- The upright that carries a robot arm above its base.
- It stands on a 204 x 300 mm plate whose top is the datum. Another 204 x 300 mm plate, which takes the arm, has its underside at 853 mm.
- The arm's wiring hangs down inside and needs room to bow 60 mm to one side. Its connector, 46 mm across, is drawn out sideways at 190 mm, through the middle of the +x face.
- The arm holds 700 N m for long spells and peaks at 1,147 N m, in any direction.
- Under 700 N m, tilt may lower the arm's end, 1.85 m out, by no more than 0.5 mm.
- 300 a year, indoors, inside a casing.

Tilt decides the section, since strength is easily met. Square hollow section of 180 x 180 x 6 mm has a second moment of about 20.5 million mm⁴. Under 700 N m over 853 mm it tilts 700,000 x 853 / (210,000 x 20.5 million) = 0.00014 rad, or 0.26 mm at the arm's end. The peak moment gives about 5 MPa when it bends the tube toward a face, and 1,147,000 x 122 / 20.5 million = 7 MPa toward a corner, still far below the 235 MPa at which S235 yields.

A closed tube is equally stiff both ways, which suits an arm that turns, and its 168 mm inside leaves the wiring room to bow.

S235 section is bought, sawn square to 853 mm and drilled once. The 50 mm hole lets the 46 mm connector through. It sits in the middle of the face, away from the corners.

The model, in CadQuery:

```python
"""Column tube."""

import cadquery as cq

DECK = 125
COLUMN = 180
COLUMN_WALL = 6
COLUMN_FOOT = 15
COLUMN_HEAD = 20
COLUMN_INLET = 330
INLET_HOLE = 50
SHEET = 2
TOP = 1015

COLUMN_TOP = TOP - SHEET
COLUMN_LONG = COLUMN_TOP - COLUMN_HEAD - DECK - COLUMN_FOOT

bore = (
    cq.Workplane("XY")
    .rect(COLUMN - 2 * COLUMN_WALL, COLUMN - 2 * COLUMN_WALL)
    .extrude(COLUMN_LONG)
    .edges("|Z")
    .fillet(COLUMN_WALL)
)

inlet = (
    cq.Workplane("YZ", origin=(COLUMN / 2, 0, COLUMN_INLET - DECK - COLUMN_FOOT))
    .circle(INLET_HOLE / 2)
    .extrude(-COLUMN_WALL)
)

result = (
    cq.Workplane("XY")
    .rect(COLUMN, COLUMN)
    .extrude(COLUMN_LONG)
    .edges("|Z")
    .fillet(2 * COLUMN_WALL)
    .cut(bore)
    .cut(inlet)
)
```
